On an underwater manipulator, the base of a hydraulic ram hangs on a pin between two aluminium link plates. It must stay in the middle. Design the piece that fills the gap on one side; the same piece goes on the other.

Measure from the ram's centre plane along the pin. The ram's eye ends at 10 mm and the plate begins at 43.7 mm. Leave about 0.25 mm free. The pin is stainless, 29.75 mm in diameter. The eye holds a plastic bush of 34 mm outside diameter, flush with its faces. On one face the eye's bore has a 0.5 mm chamfer. The ram's round body begins 22 mm from the pin's axis and swings with the eye. On one of the rams, a plate of the next link also swings up to the piece, and its edge comes within 20.9 mm of the pin's axis.

Side loads are small, around 100 N. Sand and seawater get in, and nobody will grease it. Yearly need: 32.

With 33.7 mm between eye and plate, a plain sleeve 33.45 mm long leaves the 0.25 mm asked for.

Acetal is the right material here. It slides on the eye without grease, doesn't corrode, and keeps the stainless and aluminium faces apart. I turn it from rod: 32 a year would never repay a mould.

The outside diameter has limits on both sides. It must be larger than the 34 mm bush, so that it also bears on the metal of the eye and holds the bush in. It must stay inside the 22 mm at which the ram's body begins, and inside the 20.9 mm to which the next link's plate comes. At 38 mm, less the chamfers, it laps the eye's metal by 1 mm all round when centred. Spacer and eye each have 0.125 mm of play to a side on the pin, which can leave 0.75 mm at one point. It clears the body by 3 mm and the plate by 1.9 mm.

The 30 mm bore slips over the pin. On the end face of 368 mm², 100 N is only 0.3 MPa. Both outer edges have a 0.5 mm chamfer.

CAD program (build123d, mm):

```python
"""Eye spacer. z runs along the pin toward the eye, from the plate's face, which lies 43.7 from the ram's centre plane."""

from functools import cache
from build123d import *

PLAY = 0.05  # comes off every shaft that runs or slips
BUSH_PLAY = 0.25
LEAD = 0.5  # lead-in chamfer
LIFT_PIN_D = 30
SWING_PIN_D = 25
LIFT_BUSH = (LIFT_PIN_D, 34, 26, 42, 2)
LINK_W = 56
POST_CHEEK_T = 10
POST_GAP = LINK_W + 2 * LIFT_BUSH[4] + 1
EYE_W = 20
PIN_D = 20
RAM_PIN_D = 30
PLATE_T = 12
PIN_SEAT, RAM_SEAT = (round(d - BUSH_PLAY + PLAY, 1) for d in (PIN_D, RAM_PIN_D))  # the reamed holes that hold the pins
CORE_W = 60  # blocks between the inner plates
INNER_W = CORE_W + 2 * PLATE_T
GAP_W = INNER_W + 3.4  # between the outer plates: a bush's flange on each side, and 0.4 of end play over the faced cheeks
OUTER_W = GAP_W + 2 * PLATE_T
PIN_SLEEVE_D, TRUNNION_DEPTH = 36, 23
PALM = (36, 27, 30)
CLAW_PLATE_T = 6
FINGER_T = 8
FINGER_PIN_D = 12
HANDLE_D = 19


def outline(corners):
    """A polygon; a third number rounds its corner."""
    with BuildSketch() as sketch:
        with BuildLine():
            Polyline(*[c[:2] for c in corners], close=True)
        make_face()
        for x, y, *radius in corners:
            if radius:
                fillet(sketch.vertices().sort_by_distance((x, y, 0))[0], radius[0])
    return sketch.sketch


def spin(profile, at=Location(), mode=Mode.ADD):
    """Revolves corners (radius, z) about z."""
    revolve(at * (Plane.XZ * outline(profile)), Axis.Z.located(at), mode=mode)


def sleeve(bore, d, length, edge=LEAD):
    """The profile of a pin or sleeve with chamfered ends."""
    return [(bore / 2, 0), (d / 2 - edge, 0), (d / 2, edge), (d / 2, length - edge), (d / 2 - edge, length), (bore / 2, length)]


def turned(profile):
    with BuildPart() as piece:
        spin(profile)
    return piece.part


PINS = {  # bore, diameter, length
    "Pivot pin": (0, PIN_D - BUSH_PLAY, OUTER_W), "Ram pin": (0, RAM_PIN_D - BUSH_PLAY, OUTER_W), "Lever pin": (0, RAM_PIN_D - BUSH_PLAY, INNER_W - 1),
    "Knuckle pin": (0, RAM_PIN_D - BUSH_PLAY, 60), "Trunnion": (0, PIN_D - BUSH_PLAY, (OUTER_W - INNER_W) / 2 + TRUNNION_DEPTH + 0.5),
    "Pin sleeve": (RAM_SEAT, PIN_SLEEVE_D - PLAY, (OUTER_W - EYE_W) / 2 - 0.25),
    "Arm spacer": (0, 24, GAP_W), "Cheek spacer": (0, 24, CORE_W),
    "Eye spacer": (RAM_PIN_D, 38, (GAP_W - EYE_W) / 2 - 0.25), "Pin collar": (RAM_SEAT, 42, (CORE_W - EYE_W) / 2 - 0.25),
    "Finger pin": (0, FINGER_PIN_D - PLAY, 2 * (PALM[1] + CLAW_PLATE_T)), "Inner tie": (0, 14, HANDLE_D + 0.5), "Outer tie": (0, 14, 2 * (PALM[1] - 0.5 - FINGER_T)),
    "Lift pin": (0, LIFT_PIN_D - PLAY, POST_GAP + 2 * POST_CHEEK_T), "Swing pin": (0, SWING_PIN_D - PLAY, 56)}


@cache
def make_eye_spacer():
    return turned(sleeve(*PINS["Eye spacer"]))


result = make_eye_spacer()
```
